- Closes the end of the drum at a robot's elbow, over the back of a servo motor.
- Drum: 148 mm across at its flat end face, open 122 mm across. Four M4 threads, 20 mm deep, on a 134 mm circle at 0, 90, 180 and 270°.
- Motor: its end cap, 48 × 56 mm, stands 13 mm out of the drum.
- The elbow swings past belt frames, so this end takes the knocks; a dented cover must not touch the motor.
- Room: up to 30 mm beyond the drum.
- Warm from the motor, dusty outside, wiped clean.
- 300 a year, with little money for tooling.

Knocks and motor heat speak for metal, and the small tooling budget for a sand pattern. I cast a shallow cup in A356, rim up round a hanging core, then face and drill the rim.

It is 21 mm high with a 5 mm end wall, so its inner face lies 16 mm out and clears the motor by 3 mm. The side walls are a little over 5 mm and lean inward, which gives the mould its draft. The rim is 148 mm across, like the drum, and a 12 mm radius rounds the outer edge.

The screw circle runs close to the wall. I let each screw sit in a channel that opens outward, on an ear 8 mm thick. Short M4 × 16 screws then reach 8 mm into the drum, a driver gets in easily, and dirt can be wiped out. Inside, the wall follows each channel at about the same thickness. The cover is painted.

The part in build123d (millimetres):

```python
"""Elbow cover."""

import math
from collections import namedtuple
from build123d import *

DRAFT = 1.5
LEAD_IN = 0.5
DRILL_POINT = 140
SEAL_LEAD_IN = (20, 2)  # degrees, length: at a bore that an O-ring is pushed into
PITCH = {3: 0.5, 4: 0.7, 5: 0.8, 6: 1, 8: 1.25, 10: 1.5}
CLEAR = {3: 3.4, 4: 4.5, 5: 5.5, 6: 6.6, 8: 9, 10: 11, 16: 17.5}


def ring(pcd, count, start=0, centre=(0, 0)):
    """Evenly spaced points on a pitch circle."""
    return [polar(pcd / 2, start + 360 * k / count, centre) for k in range(count)]


def polar(radius, angle, centre=(0, 0)):
    return centre[0] + radius * math.cos(math.radians(angle)), centre[1] + radius * math.sin(math.radians(angle))


COVER_EAR = 8
COVER_WALL = 5
ELBOW_COVER_RING = (134, 4, 0)
ELBOW_COVER = [(0, -3), (74.5, -3), (72, 21, 12), (0, 21)]
ELBOW_COVER_ROOM = [(0, -3), (68.5, -3), (67, 16, 7), (0, 16)]
WAYS = {"+X": (1, 0, 0), "-X": (-1, 0, 0), "+Y": (0, 1, 0), "-Y": (0, -1, 0), "+Z": (0, 0, 1), "-Z": (0, 0, -1)}


def seat(way, level, at=(0, 0)):
    """The plane that looks along way; level lies on that axis, at on the two others."""
    origin = list(at[:2])
    origin.insert("XYZ".index(way[1]), level)
    return Plane(tuple(origin), x_dir=(0, 1, 0) if way[1] == "X" else (1, 0, 0), z_dir=WAYS[way])


def seats(way, level, points):
    return [seat(way, level, at) for at in points]


def corners(field):
    """A field as a contour."""
    u0, u1, v0, v1, r = field
    return [(u0 + r, v0 + r, r), (u1 - r, v0 + r, r), (u1 - r, v1 - r, r), (u0 + r, v1 - r, r)]


def contour(circles, inset=0):
    """The face inside a row of circles and their common tangents."""
    circles = [(Vector(u, v), r - inset) for u, v, r in circles]
    tangents = []
    for (a, ra), (b, rb) in zip(circles, circles[1:] + circles[:1]):
        outward = (b - a).normalized().rotate(Axis.Z, -math.degrees(math.acos((ra - rb) / (b - a).length)))
        tangents.append((a + outward * ra, b + outward * rb))
    edges = []
    for (p, q), (onward, _) in zip(tangents, tangents[1:] + tangents[:1]):
        edges += [Edge.make_line(p, q), Edge.make_tangent_arc(q, q - p, onward)]
    return Face(Wire(edges))


def chamfered(profile):
    """A profile with its chamfers as corners of their own."""
    points = []
    for before, (r, z, *edge), after in zip(profile[-1:] + profile[:-1], profile, profile[1:] + profile[:1]):
        if edge and edge[0] < 0:
            for other in (before, after):
                share = -edge[0] / math.dist(other[:2], (r, z))
                points.append((r + (other[0] - r) * share, z + (other[1] - z) * share))
        else:
            points.append((r, z, *edge))
    return points


def turned(profile, plane=Plane.XY):
    """A profile revolved about the axis of a plane."""
    points = chamfered(profile)
    with BuildPart() as part:
        with BuildSketch(Plane.XZ) as sketch:
            Polygon(*[p[:2] for p in points], align=None)
            for r, z, radius in (p for p in points if len(p) == 3):
                fillet(sketch.vertices().sort_by_distance((r, z, 0))[0], radius)
        revolve(axis=Axis.Z)
    return plane.location * part.part.solid()


def tube(bore, outside, z0, z1):
    """The profile of a plain ring."""
    return [(bore / 2, z0), (outside / 2, z0), (outside / 2, z1), (bore / 2, z1)]


def prism(circles, plane, height, taper=0, edge=0, inset=0):
    """A contour raised from a plane, with draft and a rounded far edge."""
    with BuildPart() as part:
        extrude(contour(circles, inset), abs(height), dir=(0, 0, 1), taper=taper)
        if edge:
            fillet(part.faces().sort_by(Axis.Z)[-1].edges(), edge)
    solid = part.part.solid()
    return plane.location * (solid if height > 0 else solid.mirror(Plane.XY))


Drilled = namedtuple("Drilled", "planes d depth counterbore", defaults=[None])
Tapped = namedtuple("Tapped", "planes d depth pitch", defaults=[None])
Reamed = namedtuple("Reamed", "planes d depth")
Spotfaced = namedtuple("Spotfaced", "planes d depth")
Slot = namedtuple("Slot", "plane length width depth")
Bored = namedtuple("Bored", "plane steps fits cored eased")
Pocket = namedtuple("Pocket", "plane size radius depth cored")
Faced = namedtuple("Faced", "plane size height spigot", defaults=[8, 0])


def pilot_hole(cut):
    """Diameter and full depth of the drill that opens a hole."""
    if isinstance(cut, Tapped):
        pitch = cut.pitch or PITCH[cut.d]
        return round(cut.d - pitch + 0.01, 1), cut.depth + 2 * pitch
    return (round(cut.d - 0.2, 1), cut.depth + 1) if isinstance(cut, Reamed) else (cut.d, cut.depth + 0.5)


def drill_tip(d):
    return d / 2 / math.tan(math.radians(DRILL_POINT / 2))


def hole_profile(cut):
    if isinstance(cut, Spotfaced):
        return tube(0, cut.d, -cut.depth, 1)
    d, depth = pilot_hole(cut)
    wide, deep = (cut.counterbore or (d, 0)) if isinstance(cut, Drilled) else (cut.d, cut.depth)
    step = [(wide / 2, -deep), (d / 2, -deep)] if deep else []
    return [(0, 1), (wide / 2, 1), *step, (d / 2, -depth), (0, -depth - drill_tip(d))]


def bore_profile(cut):
    points, top = [], 0
    for d, depth in cut.steps:
        angle, length = SEAL_LEAD_IN if d in cut.eased else (45, LEAD_IN)
        points += [(d / 2 + round(length * math.tan(math.radians(angle)), 3), -top), (d / 2, -top - length)] if d in cut.fits else [(d / 2, -top)]
        points.append((d / 2, -depth))
        top = depth
    return [(0, 1), (points[0][0], 1), *points, (0, -top)]


def machine(cuts):
    """Takes machined features out of the part that is being built."""
    for cut in cuts:
        if isinstance(cut, Bored):
            add(turned(bore_profile(cut), cut.plane), mode=Mode.SUBTRACT)
        elif isinstance(cut, Pocket):
            u, v = cut.size
            add(prism(corners((-u / 2, u / 2, -v / 2, v / 2, cut.radius)), cut.plane.offset(-cut.depth), cut.depth + 1), mode=Mode.SUBTRACT)
        elif isinstance(cut, Slot):
            ends = [(side * (cut.length - cut.width) / 2, 0, cut.width / 2) for side in (-1, 1)]
            add(prism(ends, cut.plane.offset(-cut.depth), cut.depth + 1), mode=Mode.SUBTRACT)
        elif isinstance(cut, Faced) and isinstance(cut.size, tuple):
            extrude(Face.make_rect(*cut.size, cut.plane), cut.height, dir=cut.plane.z_dir, mode=Mode.SUBTRACT)
        elif isinstance(cut, Faced):
            r, h = cut.spigot / 2, cut.height
            inside = [(r - LEAD_IN - 1, h + 1), (r, h - LEAD_IN), (r, 0)] if r else [(0, h + 1), (0, 0)]
            add(turned([(cut.size / 2, 0), (cut.size / 2, h + 1), *inside], cut.plane), mode=Mode.SUBTRACT)
        else:
            hole = turned(hole_profile(cut))
            with Locations(*cut.planes):
                add(hole, mode=Mode.SUBTRACT)


def cast_piece(skin, room, cuts):
    with BuildPart() as part:
        add(skin)
        if room:
            add(room, mode=Mode.SUBTRACT)
        machine(cuts)
    return part.part


def motor_cover(profile, screws, wall=0):
    """A cup with channels that open outward from its screws; with wall, the room inside it."""
    with BuildPart() as part:
        add(turned(profile))
        for u, v in screws:
            add(prism([(u, v, 4.5 + wall), (1.25 * u, 1.25 * v, 7.5 + wall)], seat("+Z", -6 if wall else COVER_EAR), 65, -DRAFT), mode=Mode.SUBTRACT)
    return part.part


ELBOW_COVER_CUTS = [Faced(seat("-Z", 0), 156), Drilled(seats("-Z", 0, ring(*ELBOW_COVER_RING)), CLEAR[4], COVER_EAR)]


def elbow_cover_forms():
    return motor_cover(ELBOW_COVER, ring(*ELBOW_COVER_RING)), motor_cover(ELBOW_COVER_ROOM, ring(*ELBOW_COVER_RING), COVER_WALL)


result = cast_piece(*elbow_cover_forms(), ELBOW_COVER_CUTS)
```
